This corner of a drone's cage top holds four rods and the upper end of a replaceable guard hoop. Datum: where all their axes meet; X starboard, Y ahead, Z up.

- Rods of 2 mm leave along (0.38, −0.92, 0), (−0.71, −0.71, 0), (−1, 0, 0) and (0.50, 0.39, −0.78), and end 4 mm from the datum.
- The third and fourth rods go in after their far nodes are fixed.
- The hoop is an 8 mm tube along (0.50, 0.87, 0). Its capped end is 7 mm from the datum, and a vertical 2.4 mm hole crosses it at 16 mm.
- The hoop's other end enters a socket, so the hoop comes down at 13° to the vertical, moving slightly toward the datum.
- The user changes hoops with a screwdriver.
- The craft may land upside down on the hoop's end, with 15 N.
- Quantity: 100 a year.

The hoop comes down from above, so a closed socket could not take its end. I give it an open saddle, which cups the tube's lower half and starts 5.5 mm from the datum. The hoop's inward movement ends with the cap at 7 mm, so 1.5 mm stays free behind it, in case the capped end stands too far past its screw hole. The screw sets where the hoop sits: its hole leaves it only 0.1 mm to each side.

A 2.2 × 16 mm tapping screw passes down through the tube into a 1.7 mm pilot hole. It goes 8 mm into the nylon, where about 6 mm of full thread bites behind the point, in a boss that reaches 12.5 mm below the tube's axis.

PA12 powder printing forms the saddle and the slanting bores in one piece. The two level rods along the cage's edge sit in sleeves 28 mm long. They hold 24 mm of rod, which spreads the hoop's bending over more length than a short socket. The third and fourth rods have bores that run right through, so they can be fed in last.

The model, in CadQuery:

```python
"""Top front right."""

import math
import cadquery as cq

ORIGIN = cq.Vector(0, 0, 0)
RIGHT = cq.Vector(1, 0, 0)
UP = cq.Vector(0, 0, 1)
LEAD_IN = 0.4
BOND = 0.3  # play across a bonded seat in a sintered piece
TAPPING_PILOT = 1.7
RING_R = 192
WAIST_Z = 140
TOP_R, TOP_Z = 104, 249
POST_X, POST_Y = 122, 158
TWIN = 11  # twin rods stand this far to each side of a corner
ROD_D = 2
ROD_STOP = 4  # rods end this far from a node's centre
SOCKET_L, SLEEVE_WALL, KNUCKLE_D, WEB_T = 14, 1.8, 9, 3
LONG_SLEEVE = 28
HOOP_D = 8
HOOP_START = 8
HOOP_SCREW = 8


def way(start, end):
    return (end - start).normalized()


def turned(profile, at, toward):
    """A profile of (radius, height) points, revolved about a line."""
    frame = cq.Plane(at, None, toward)
    section = cq.Plane(at, frame.xDir, -frame.yDir)
    return cq.Workplane(section).polyline(profile).close().revolve(360, (0, 0), (0, 1))


def rod(start, end, d):
    return cq.Workplane(cq.Plane(start, None, way(start, end))).circle(d / 2).extrude((end - start).Length)


def seat(mouth, inward, d, depth, lead=LEAD_IN):
    """A blind bore with a lead-in."""
    return turned([(0, -0.01), (d / 2 + lead, -0.01), (d / 2, lead), (d / 2, depth), (0, depth)], mouth, inward)


def polar(radius, bearing, z):
    return cq.Vector(radius * math.sin(math.radians(bearing)), radius * math.cos(math.radians(bearing)), z)


def waist(bearing, aside=0):
    return polar(RING_R, bearing, WAIST_Z) + polar(aside, bearing + 90, 0)


def top(bearing):
    return polar(TOP_R, bearing, TOP_Z)


TOP_HUB = cq.Vector(0, 0, TOP_Z)
HOOP_OUT = way(top(45), cq.Vector(POST_X, POST_Y, TOP_Z))


def sleeve(toward, d=ROD_D, length=SOCKET_L):
    r = d / 2 + SLEEVE_WALL
    return turned([(0, 2), (r, 2), (r, length - 0.6), (r - 0.6, length), (0, length)], ORIGIN, toward)


def web(first, second):
    """A gusset between two sleeves."""
    reach, angle = SOCKET_L - 1, first.getAngle(second)
    return (
        cq.Workplane(cq.Plane(ORIGIN, first, first.cross(second)))
        .polyline([(0, 0), (reach, 0), (reach * math.cos(angle), reach * math.sin(angle))])
        .close()
        .extrude(WEB_T / 2, both=True)
    )


def socket(toward, d=ROD_D, length=SOCKET_L, fed=False):
    """A rod seat; one that is fed runs on through the back of the node."""
    return seat(toward * length, -toward, d + BOND, length + (SOCKET_L if fed else 0.5 - ROD_STOP))


def make_top_front_right():
    ring, spoke, chord = (way(top(45), end) for end in (top(90), TOP_HUB, waist(45, TWIN)))
    start = HOOP_OUT * HOOP_START
    screw = start + HOOP_OUT * HOOP_SCREW

    part = cq.Workplane("XY").sphere(KNUCKLE_D / 2).union(sleeve(spoke)).union(sleeve(chord))
    for toward in (ring, -RIGHT):
        part = part.union(sleeve(toward, length=LONG_SLEEVE)).union(web(toward, spoke))

    saddle = (
        cq.Workplane(cq.Plane(HOOP_OUT * 2, HOOP_OUT.cross(-UP), HOOP_OUT))
        .polyline([(-5.4, -0.5), (-5.4, -4), (-2.6, -9.5), (2.6, -9.5), (5.4, -4), (5.4, -0.5)])
        .close()
        .extrude(HOOP_START + HOOP_SCREW + 3)
    )
    return (
        part.union(saddle)
        .union(rod(screw - UP * 5, screw - UP * 12.5, 5))
        .cut(rod(start - HOOP_OUT * 2.5, start + HOOP_OUT * 20, HOOP_D))
        .cut(rod(screw, screw - UP * 14, TAPPING_PILOT))
        .cut(socket(spoke))
        .cut(socket(ring, length=LONG_SLEEVE))
        .cut(socket(-RIGHT, length=LONG_SLEEVE, fed=True))
        .cut(socket(chord, fed=True))
        .cut(cq.Workplane("XY").sphere(ROD_D))
    )


result = make_top_front_right()
```
